- Needed: 100,000 a year, for a palm-sized steering servo. It takes the motor's drive and passes it to a second gear, turning freely on a fixed steel pin, 1.5 across.
- Datum: pin's axis, underside of the driven wheel; motor toward −x; mm.
- Motor pinion: brass, 8 teeth, module 0.3, 20°, shift +0.4, at x −7.53, z −0.35 to 1.25.
- Second gear: glass-filled PBT, 41 teeth, module 0.3, 20°, shift −0.3, at x −7.83, z 1.25 to 2.25. This part drives it 3.73 to 1.
- Below: the case's deck at z −0.25, with a 3.6 hole round the pin, whose floor at z −1.51 may carry thrust.
- Above: another gear's underside at z 2.70, with a recess 2.36 across and 0.5 deep round the pin.
- A large gear's teeth also pass at z 2.70, reaching to 1.95 from this axis.
- 9.5 mN m at stall; up to about 2,900 rpm, in grease.

Two sets of teeth on one bore, lightly loaded and fast: acetal, moulded in one shot, running straight on the pin. The ratios and mates fix 42 teeth below and 11 above, both at module 0.3.

The wheel is 13 mm across but only 0.8 thick, so wobble is the risk. I let a 3 mm hub reach 1.45 down, the last 1.2 of it in the deck's hole. The bore grows from 2.6 to 4.1 mm long, and its 0.06 of play then lets the rim tilt by 0.1 mm and not 0.15. The hub bears only on its end and has 0.3 of air round it.

The upper teeth reach 2.04 from the axis, just under the large gear's tips at 1.95. I stop them 0.15 below the thrust collar and chamfer their top by 0.35, so end play can't bring them together.

The plastic enters through a ring round the bore, which leaves no weld line in the teeth. What remains of the gate stands in the recess above.

The model, in CadQuery:

```python
"""First gear."""

import math
import cadquery as cq

DRAFT = 0.6  # least draft of a moulded wall
STAGES = [(0.3, 8, 42), (0.3, 11, 41), (0.4, 8, 31), (0.6, 8, 23)]
FORMS = [(20, 0.4), (20, 0.3), (25, 0.2), (25, 0.2)]  # pressure angle and the pinion's shift: stout teeth in the slow stages
BACKLASH = [0.18, 0.18, 0.13, 0.1]  # taken off each wheel's teeth, in modules
CENTRE_PIN_D = 1.5
PIN_PLAY = 0.06
FINE_LEAD_IN = 0.2
END_PLAY = 0.18
WHEEL_GAP = 0.45  # between wheels that overlap: more than their end play and tilt together
FIRST_Z, FIRST_FACE, FIRST_HUB_D, FIRST_HUB_L = 18.45, 0.8, 3, 1.45  # the hub reaches into the deck, so that the bore is long
FIRST_COLLAR_D, FIRST_CHAMFER = 2.7, 0.35  # the chamfer keeps the pinion's tips clear of the output gear's, which pass over them
SECOND_Z, SECOND_FACE = FIRST_Z + FIRST_FACE + WHEEL_GAP, 1.0
THIRD_Z = SECOND_Z + SECOND_FACE + WHEEL_GAP
FIRST_H = THIRD_Z - END_PLAY / 3 - FIRST_Z


def chamfer_tips(gear, d, top, length, size):
    """Chamfers the upper end of teeth that are d across and reach down from top."""
    cone = cq.Solid.makeCone(d / 2 - size + length, d / 2 - size, length, cq.Vector(0, 0, top - length))
    return gear.intersect(cq.Workplane(obj=cone))


def polar(r, degrees):
    return r * math.cos(math.radians(degrees)), r * math.sin(math.radians(degrees))


def tip_radius(module, teeth, shift):
    return module * (teeth / 2 + 1 + shift)


def involute(module, teeth, pressure_angle, shift, backlash, first):
    """A spur gear's outline, with the middle of a tooth at the angle first."""
    alpha = math.radians(pressure_angle)
    base = module * teeth / 2 * math.cos(alpha)
    tip = tip_radius(module, teeth, shift)
    root = tip - 2.25 * module
    foot = root + 0.25 * module  # where the round root begins
    start = max(base, foot)
    middle = (start + tip) / 2

    def half(r):
        roll = math.acos(min(base / r, 1))
        thick = (math.pi / 2 + 2 * shift * math.tan(alpha) - backlash) / teeth
        return math.degrees(thick + math.tan(alpha) - alpha - math.tan(roll) + roll)

    outline = cq.Workplane("XY").moveTo(*polar(foot, first - half(start)))
    for k in range(teeth):
        a = first + 360 * k / teeth
        if start > foot:
            outline = outline.lineTo(*polar(start, a - half(start)))
        outline = (
            outline.threePointArc(polar(middle, a - half(middle)), polar(tip, a - half(tip)))
            .lineTo(*polar(tip, a + half(tip)))
            .threePointArc(polar(middle, a + half(middle)), polar(start, a + half(start)))
        )
        if start > foot:
            outline = outline.lineTo(*polar(foot, a + half(start)))
        outline = outline.threePointArc(polar(root, a + 180 / teeth), polar(foot, a + 360 / teeth - half(start)))
    return outline.close()


def wheel(stage, toward):
    """A stage's wheel, with a tooth toward its pinion."""
    (module, _, teeth), (pressure_angle, shift) = STAGES[stage], FORMS[stage]
    return involute(module, teeth, pressure_angle, -shift, BACKLASH[stage], toward)


def pinion(stage, toward):
    """A stage's pinion, with a gap toward its wheel."""
    module, teeth, _ = STAGES[stage]
    return involute(module, teeth, *FORMS[stage], 0, toward + 180 / teeth)


(module, teeth, _), top = STAGES[1], FIRST_H - 0.15
small = pinion(1, 180).extrude(top - FIRST_FACE).translate((0, 0, FIRST_FACE))
small = chamfer_tips(small, 2 * tip_radius(module, teeth, FORMS[1][1]), top, top - FIRST_FACE, FIRST_CHAMFER)

# Thrust collar and hub
collar = cq.Workplane("XY", origin=(0, 0, FIRST_FACE)).circle(FIRST_COLLAR_D / 2).extrude(FIRST_H - FIRST_FACE)
hub_end_r = FIRST_HUB_D / 2 - FIRST_HUB_L * math.tan(math.radians(DRAFT))
hub = cq.Workplane(
    obj=cq.Solid.makeCone(FIRST_HUB_D / 2, hub_end_r, FIRST_HUB_L, cq.Vector(0, 0, 0), cq.Vector(0, 0, -1))
)

result = (
    wheel(0, 180)
    .extrude(FIRST_FACE)
    .union(small)
    .union(collar)
    .union(hub)
    .faces("<Z")
    .workplane(origin=(0, 0, 0))
    .hole(CENTRE_PIN_D + PIN_PLAY)
    .faces("<Z")
    .edges(cq.selectors.RadiusNthSelector(0))
    .chamfer(FINE_LEAD_IN)
)
```
